- Hangs a small flooded motor on the axis of a water duct, above its propeller. 200 a year.
- Datum: the duct's top face, z = 0. Duct bore 50 mm, with a pilot recess 1.5 mm deep, 52.8 mm across at the top and 52.2 at the bottom.
- Three 2.9 mm tapping screws go down into the duct at radius 31, at 60, 205 and 300 degrees.
- Motor: mounting face at +11, facing down; M3 holes at 9.5 mm each way in line with the lead and 8 across it. Its spinning can is 28 mm across and starts at +6.7.
- Motor lead, 4.2 mm, leaves at 180 degrees, at +9.8.
- A guard stands on the mount, with a 53.3 mm bore up to +12.3.
- Thrust 12.5 N either way, torque 0.15 N m, and 150 N down from the guard at the rim.
- Sea water flows through it.

Water has to pass the motor's support, so I use a thin ring, a small hub and three fins, sintered in PA12 as one piece.

The ring continues the 50 mm bore and has a short tapered spigot for the pilot, which centres the motor over the duct. The hub is 26 mm across and 3 mm thick, with four 3.4 mm holes.

Each fin is 2.4 mm thick. It stays above the motor's face to 1.5 mm outside the spinning can, then deepens to 8 mm at the ring. Thrust puts 4.2 N on each; with both ends held, 25 N mm at the 3 mm deep hub end is about 7 MPa.

Three ears, 2.5 mm thick, lie between guard and duct, so the guard's 150 N goes straight down and not through the fins. A 5.2 mm notch, open at the top, takes the lead.

CAD program (build123d, mm):

```python
"""Motor mount. A ring that continues the duct, with three fins to the hub that the motor hangs from.
The duct's top face is at z = 4 here, so every height is 4 more than in the brief."""

import math
from build123d import *

DUCT_BORE = 50
DUCT_WALL = 2.2
DUCT_TOP = 4
EAR_R = 31
EAR_D = 7
EAR_T = 2.5
EAR_FLARE = 40
EARS = [60, 205, 300]
MOUNT_TOP, MOTOR_Z, HUB_D, HUB_T, LEAD_Z = 16, 15, 26, 3, 13.8
MOTOR_D = 28
MOTOR_SCREWS = [(0, 8), (0, -8), (9.5, 0), (-9.5, 0)]  # the usual 16 x 19 cross of M3 holes
MOTOR_CABLE = 4.2
UP = (Align.CENTER, Align.CENTER, Align.MIN)


def sin(angle):
    return math.sin(math.radians(angle))


def cos(angle):
    return math.cos(math.radians(angle))


def section(*corners):
    """Half the section of a round piece: corners (radius, z); a third number is the radius of the arc that leads to it."""
    with BuildSketch(Plane.XZ) as sketch:
        with BuildLine():
            for a, b in zip(corners, [*corners[1:], corners[0]]):
                RadiusArc(a[:2], b[:2], b[2]) if len(b) > 2 else Line(a[:2], b)
        make_face()
    return sketch.sketch


BORE_R, DUCT_R = DUCT_BORE / 2, DUCT_BORE / 2 + DUCT_WALL
EAR_PLACES = [(EAR_R * cos(a), EAR_R * sin(a)) for a in EARS]


def ears(z, hole):
    """Three ears that flare into a ring, as a sketch at height z."""
    with BuildSketch(Plane.XY.offset(z)) as sketch:
        Circle(DUCT_R)
        with Locations([Rot(0, 0, angle) * Pos(EAR_R, 0) for angle in EARS]):
            Circle(EAR_D / 2)
            tip = (EAR_D / 2 * sin(EAR_FLARE), EAR_D / 2 * cos(EAR_FLARE))
            root = (tip[0] - 13 * cos(EAR_FLARE), tip[1] + 13 * sin(EAR_FLARE))
            Polygon(tip, root, (root[0], -root[1]), (tip[0], -tip[1]), align=None)
        with Locations(EAR_PLACES):
            Circle(hole / 2, mode=Mode.SUBTRACT)
        Circle(BORE_R, mode=Mode.SUBTRACT)
    return sketch.sketch


def lead_slot(z0, z1):
    return Pos(-BORE_R, 0, z0) * Solid.make_box(8, MOTOR_CABLE + 1, z1 - z0, Plane((-5, -MOTOR_CABLE / 2 - 0.5, 0)))


with BuildPart() as mount:
    revolve(section((BORE_R, DUCT_TOP - 1.3), (BORE_R, MOUNT_TOP), (BORE_R + 1, MOUNT_TOP), (BORE_R + 1.4, MOUNT_TOP - 0.5),
        (BORE_R + 1.4, DUCT_TOP), (BORE_R + 1.15, DUCT_TOP), (BORE_R + 0.9, DUCT_TOP - 1.3)), Axis.Z)
    extrude(ears(DUCT_TOP, 3.2), amount=EAR_T)
    with BuildSketch(Plane.XY.offset(MOTOR_Z)):
        Circle(HUB_D / 2)
    extrude(amount=HUB_T)
    with BuildSketch(Plane.XZ, mode=Mode.PRIVATE) as fin:
        Polygon((HUB_D / 2 - 1, MOTOR_Z), (MOTOR_D / 2 + 1.5, MOTOR_Z), (BORE_R + 0.5, DUCT_TOP + 3), (BORE_R + 0.5, MOUNT_TOP - 1),
            (BORE_R - 4, MOTOR_Z + HUB_T), (HUB_D / 2 - 1, MOTOR_Z + HUB_T), align=None)
    blade = extrude(Plane.XZ * fin.sketch_local, amount=1.2, both=True, mode=Mode.PRIVATE)
    add([Rot(0, 0, 120 * k) * blade for k in range(3)])
    with Locations(Plane.XY.offset(MOTOR_Z)):
        Cylinder(3, HUB_T, align=UP, mode=Mode.SUBTRACT)
        with Locations(MOTOR_SCREWS):
            Cylinder(1.7, HUB_T, align=UP, mode=Mode.SUBTRACT)
    add(lead_slot(LEAD_Z - 2.6, MOUNT_TOP + 1), mode=Mode.SUBTRACT)

result = mount.part
```
